- Job: cover and hold the joint between the front and rear skin panels of a sealed cylindrical body, over one third of its girth. Three make the full ring.
- Skin: 89 mm outside radius, with three flats 85 mm from the axis, 120 degrees apart. Front and rear are each three panels, which meet in a seam along the middle of each flat. The front and rear panels' ends are 4 mm apart.
- Under the middle of each flat runs a bar, 30 mm wide, its outer face 83.5 mm from the axis. It has M3 threads 10 mm to each side of the flat's middle, in the plane of the joint.
- One panel must come off for service while both ends of the body stay assembled.
- Rain and grinding dust outside; sealant is allowed.
- 36 a year.

A closed ring could only be slid on from the end of the body, so each third is a strap laid on from outside. It ends at the middle of two neighbouring flats, 0.2 mm short of the seam, where there is a bar to screw to. One M3 screw at each end passes through the 4 mm gap between the panels, so the panels need no holes.

The strap is 12 mm wide and laps each panel by 4 mm, which gives the sealant a land. Inside it follows the skin's curve and flats. Outside, its radius is 90.5 mm with flats at 89.4, so it is only 1.5 mm thick round the crown but 4.4 mm under the screw heads, which sit on a flat face.

That change of thickness rules out a bent strip. It is milled from 6061 on a foot that holds the thin arc and is faced off last, then drilled in a jig and anodised.

The part in CadQuery (millimetres):

```python
"""Joint ring."""

from math import cos, radians, sin
import cadquery as cq


def polar(radius, angle):
    return (radius * cos(radians(angle)), radius * sin(radians(angle)))


RING_R = 90.5
JOINT_T = 12
PANEL_R = 89
PANEL_FLAT = 85
SEAM = 0.2
RIM_SCREW_X = 10
RIM_SCREW_R = 89.4
CLEAR = {2: 2.4, 2.5: 2.9, 3: 3.4, 4: 4.5, 5: 5.5, 6: 6.6, 8: 9}


def three_flats(radius, flat):
    triangle = (
        cq.Workplane("XY")
        .polyline([polar(2 * flat, a) for a in (30, 150, 270)])
        .close()
        .extrude(JOINT_T / 2, both=True)
    )
    return cq.Workplane("XY").circle(radius).extrude(JOINT_T / 2, both=True).intersect(triangle)


def rim_screw(x, angle, d, depth):
    return (
        cq.Workplane("XZ", origin=(x, RIM_SCREW_R, 0))
        .circle(d / 2)
        .extrude(depth)
        .rotate((0, 0, 0), (0, 0, 1), angle)
    )


sector = (
    cq.Workplane("XY", origin=(*polar(SEAM / sin(radians(60)), 150), 0))
    .polyline([(0, 0), polar(4 * RING_R, 90), polar(4 * RING_R, 210)])
    .close()
    .extrude(JOINT_T / 2, both=True)
)

strap = (
    three_flats(RING_R, RIM_SCREW_R)
    .cut(three_flats(PANEL_R, PANEL_FLAT))
    .intersect(sector)
    .cut(rim_screw(-RIM_SCREW_X, 0, CLEAR[3], 8))
    .cut(rim_screw(RIM_SCREW_X, 120, CLEAR[3], 8))
)

result = strap
```
